Round caps close the joints of a robot arm, each held by one screw in its middle. Behind the cap is an open bore, so something has to span it and carry the post that takes this screw. Three a robot, 750 a year.

- Datum: the joint's axis on the cap's seating face.
- The bore is 96 mm across and 10 deep. On its ledge are two M3 threads, 43 either side of the axis, for button screws with heads 1.65 high.
- The cap has a rim that reaches 4 into the bore, with an inner radius of 44.5.
- The post is 10 long, has an M4 stud 4 long, and must end 4 above the face.
- Wiring and a motor's end lie just below the ledge.
- Load: 100 N along the axis as a cap is jacked off.

The post fixes the thickness. From the ledge 10 mm down to a post top 4 mm up is 14 mm, and the post takes 10 of it. A flat bar of 4 mm fills the rest, and its thread holds the whole stud. It also leaves 0.35 mm between the screw heads and the cap's rim, so a thicker bar with these screws would foul.

I keep the bar narrow, 11 mm, to leave the bore open for wiring. Pushed with 100 N over a span of 86 mm, it sees 2.15 N m. At the tapped hole 7 mm of width remain, so the stress is 2150 / 18.7 = 115 MPa, half of what S235 bears. At 94.6 mm long with rounded corners, it drops into the bore with about 0.7 mm to spare at each end. It is laser-cut, tapped, tumbled and zinc plated.

CAD program (FreeCAD, mm):

```python
"""Cap bridge. z = 0 is the bar's underside, on the ledge 10 below the cap's seating face; z points out of the bore, toward the cap."""

import FreeCAD as App
import Part
from FreeCAD import Vector

CLEAR = {2: 2.4, 2.5: 2.9, 3: 3.4, 4: 4.5, 5: 5.5, 6: 6.6, 8: 9}
BRIDGE_T = 4
BRIDGE_SCREWS = 43

piece = Part.makeBox(2 * (BRIDGE_SCREWS + 4.3), 11, BRIDGE_T, Vector(-BRIDGE_SCREWS - 4.3, -5.5, 0))
piece = piece.makeFillet(4, [e for e in piece.Edges if e.BoundBox.ZLength > BRIDGE_T / 2])

holes = [(-BRIDGE_SCREWS, CLEAR[3]), (BRIDGE_SCREWS, CLEAR[3]), (0, 4)]
piece = piece.cut([Part.makeCylinder(d / 2, BRIDGE_T + 2, Vector(x, 0, -1)) for x, d in holes])

result = piece
Part.show(result)
```
